The low steel skirt of a mobile robot carries a soft contact edge round each corner. Behind the corner a castor swings, so the skirt has no support there. Design the piece that backs it.

Datum: the castor's swivel axis, X toward the robot's end, Y toward its flank.

- Skirt: 27 mm high, inner faces at X 76 and Y 87, joined by a 92 mm radius.
- Frame members to lean on: an upright web with its face at X −73, and an upright apron with its outer face at X 46, which ends at Y −100 and runs on toward the robot's middle.
- The castor's wheel sweeps a radius of 56 mm at 21 mm above the skirt's lower edge, and less higher up.
- Load: a 195 kg robot touching a wall at 0.3 m/s and stopped over 11 mm, about 0.8 kN on the corner.
- Left and right corners, front and rear: 1,600 pieces a year.

The skirt's corner must pass a knock into the web and the apron without touching the castor. A flat rib lying inside the skirt does this in its own plane, where sheet is stiff, so laser-cut 4 mm S235 is enough and nothing is bent.

The outer edge follows the skirt with its 92 mm radius. The inner edge is a 59 mm arc about the swivel axis, which leaves 3 mm to the wheel. Between the two arcs the rib narrows to about 16 mm. Along the flank it is 28 mm wide, and at the web it spreads to a 43 mm foot. On the apron it bears over 15 mm.

It is welded to all three neighbours. Being flat, it can be turned over, so one blank serves all four corners. I estimate that the corner yields at 2 kN or more; this is still to be tested.

The model, in CadQuery:

```python
"""Corner rib. Backs a corner of the skirt, round the swing of the castor, and butts on the frame's web and apron.

X and Y run from the robot's middle, so the castor's swivel axis is at X 296, Y 200. Z 0 is the rib's mid-plane, 23 mm above the skirt's lower edge.
"""

import cadquery as cq

BODY_L, BODY_W, BODY_R = 750, 580, 95
END_X, SIDE_Y = BODY_L / 2, BODY_W / 2
SKIRT_T = 3
INNER_X, INNER_Y = END_X - SKIRT_T, SIDE_Y - SKIRT_T
BRIDGE_T = 5
WEB_X = 218
APRON_X = 342
APRON_W = 200
RIB_T = 4
RIB_SWING = 59
RIB_FOOT = 15
CASTOR_X = 296
CASTOR_Y = 200


def rounded(points, radius):
    """A polygon with rounded corners: one radius for all, or one for each."""
    radii = radius if isinstance(radius, list) else [radius] * len(points)
    shape = cq.Sketch().polygon(points + points[:1])
    for point, r in zip(points, radii):
        if r:
            shape = shape.vertices(cq.selectors.NearestToPointSelector((*point, 0))).fillet(r).reset()
    return shape


web, foot, x, y = WEB_X + BRIDGE_T, APRON_W / 2 - RIB_FOOT, CASTOR_X + RIB_SWING, CASTOR_Y + RIB_SWING
outside = [(web, y - RIB_FOOT), (web, INNER_Y), (INNER_X, INNER_Y), (INNER_X, foot), (APRON_X, foot)]
inside = [(APRON_X, CASTOR_Y - RIB_SWING - RIB_FOOT), (x, CASTOR_Y - 2 * RIB_FOOT), (x, y), (web + 2 * RIB_FOOT, y)]
rib = (
    cq.Workplane("XY")
    .placeSketch(rounded(outside + inside, [0, 2, BODY_R - SKIRT_T, 2, 2, 0, 30, RIB_SWING, 30]))
    .extrude(RIB_T / 2, both=True)
)

result = rib
```
